- A drone's gas cylinder rests on four posts that stand on the upper of two thin hub plates. This part takes each post's load on to the lower plate.
- The plates are 2 mm laminate with inner faces 42 mm apart.
- An M5 x 55 bolt comes up through the lower plate, this part and the upper plate into the post, which is 10 mm in diameter.
- Position: 122 mm along and 42 mm across from the hub's centre. An arm clamp reaches to 30 mm across.
- Load: 4.3 kg of cylinder and regulator at 2 g over four posts, 21 N each, plus the bolt's pull.
- 160 a year.

A post bolted to the upper plate alone would bend a 2 mm sheet each time the aircraft lands. With a pillar under it, the bolt clamps post, plates and pillar into one column, and both plates hold it upright.

The length is exactly 42 mm, the distance between the plates, so tightening the bolt pulls neither plate out of flat. I make it 10 mm in diameter to match the post above, so the upper plate is squeezed between equal faces. That leaves at least 7 mm to the arm clamp.

The bore is 5.5 mm, plain, because the bolt finds its thread in the post. It reaches 9 mm into it. The 21 N is trivial for this section; the bolt's pull is the real load. It is turned from 6061 bar with 0.4 mm chamfers and anodised black.

CAD program (CadQuery, mm):

```python
"""Hub pillar. Carries a saddle post on to the lower plate, so that neither plate is bent by it.
Drawn about its own axis, Z, with z = 0 on the lower plate's inner face."""

import cadquery as cq

CLEAR_M5 = 5.5
LEAD_IN = 0.4
CLAMP_H = 21  # half the distance between the plates
POST_D = 10

outer = POST_D
bore = CLEAR_M5
length = 2 * CLAMP_H
edge = LEAD_IN

result = (
    cq.Workplane("XY")
    .circle(outer / 2)
    .extrude(length)
    .faces("<Z or >Z")
    .edges()
    .chamfer(edge)
    .cut(cq.Workplane("XY").circle(bore / 2).extrude(length))
)
```
